The operator of our foot switch rests a heel on the low end of its iron case while the toes work the plunger. We want a raised rest there that saves the paint and can be felt without looking.

The case's roof is 5 mm thick, with a flat about 46 mm wide. It has an M4 thread right through, in the middle of the flat. The same point must earth the case: inside, a ring terminal 1 mm thick has to be clamped there under a 3.2 mm nut. The rest may not stand higher than 10 mm.

It takes a 500 N heel, shoes and floor dirt. Quantity: 200 a year.

One turned piece serves as heel rest and earth stud. Its M4 stem is 10 mm long. Roof, terminal and nut take 5 + 1 + 3.2 = 9.2, so the nut has its full thread. The stem screws into the bare iron of the roof, which makes the earth contact.

The head is 44 mm across, which fills the flat and stays off the rounded edges. It rises in three steps, 44, 32 and 20 mm in diameter, to 7 mm in all. A heel feels the steps and finds the middle. The bottom step is 3 mm thick and lies flat on the roof, so the heel's load goes into the case and not into the thread.

I turn it from free-cutting steel bar and blacken it. Paint would wear through under shoes, and would insulate the thread.

CAD program (FreeCAD, mm):

```python
"""Heel button. Its stem is the earth stud of the case."""

import FreeCAD as App
import Part
from FreeCAD import Vector

PITCH = {2: 0.4, 3: 0.5, 4: 0.7, 5: 0.8, 6: 1, 8: 1.25, 10: 1.5, 12: 1.5, 20: 1.5}


def spin(*corners):
    """Revolves a profile of (radius, z) corners about z."""
    points = [Vector(x, 0, z) for x, z in corners]
    profile = Part.Face(Part.makePolygon(points + points[:1]))
    return Part.makeSolid(profile.revolve(Vector(0, 0, 0), Vector(0, 0, 1), 360))


def stem(d, length, z=0, way=-1):
    """Corners of a threaded stem, from its tip to its shoulder at z."""
    pitch, r = PITCH[d], d / 2
    root, relief = r - 0.75 * pitch, max(1.6 * pitch, 1.3)
    return [(x, z + way * h) for x, h in ((0, length), (root, length), (r, length - 0.75 * pitch), (r, relief), (root, relief), (root, 0))]


result = spin(*stem(4, 10), (22, 0), (22, 3), (16, 3), (16, 5), (10, 5), (10, 7), (0, 7))
Part.show(result)
```
